Background: a 1530 mm guide rail is screwed upright to the side of a mast. One rail per mast is set first, as the datum for the other. This part stands under its lower end, carries it while its 22 screws are tightened, and keeps it from creeping down later.

Requirements, measured from the centre of the rail's lower end, at the mast's face:
- The rail's foot is 40 mm wide and 5 mm thick, and lies against the face.
- A slot runs up the face, centred 15 mm to one side. Its opening is 6.2 mm, its lips are 1.6 mm thick, and it takes M5 slot nuts.
- A plate lies 31 mm below.
- The rail weighs 3.9 kg.
- The height must be adjustable when the rail is set.
- Mortar dust; 40 a year.

With only 38 N to carry, the part can be a plain block held by one screw. I saw it from 30 × 20 mm aluminium flat bar, drill one hole and anodise it.

The block is 30 mm wide and centred on the slot, so it reaches to the middle of the rail and supports 20 mm of its foot. It stands 20 mm out from the face, well past the foot's 5 mm. The contact under the foot is 20 × 5 = 100 mm², or 0.4 MPa.

It is 30 mm high, which fits the 31 mm above the plate. The 5.5 mm hole at half height takes an M5 screw into a slot nut, so the block slides to the right height before it is clamped. Even a light clamping force of 1 kN, with a friction of 0.15, holds 150 N.

CAD program (CadQuery, mm):

```python
"""Rail rest. The end of the datum rail stands on it, at z = 0. The middle of the slot is x = 0, and the middle of the rail x = 15."""

import cadquery as cq

CLEAR = {3: 3.4, 4: 4.5, 5: 5.5, 6: 6.6, 8: 9, 10: 11, 12: 13.5, 14: 15.5}
RAIL_REST = (30, 20, 30)

wide, deep, high = RAIL_REST
result = (
    cq.Workplane("XZ", origin=(0, 0, -high / 2))
    .rect(wide, high)
    .circle(CLEAR[5] / 2)
    .extrude(deep)
)
```
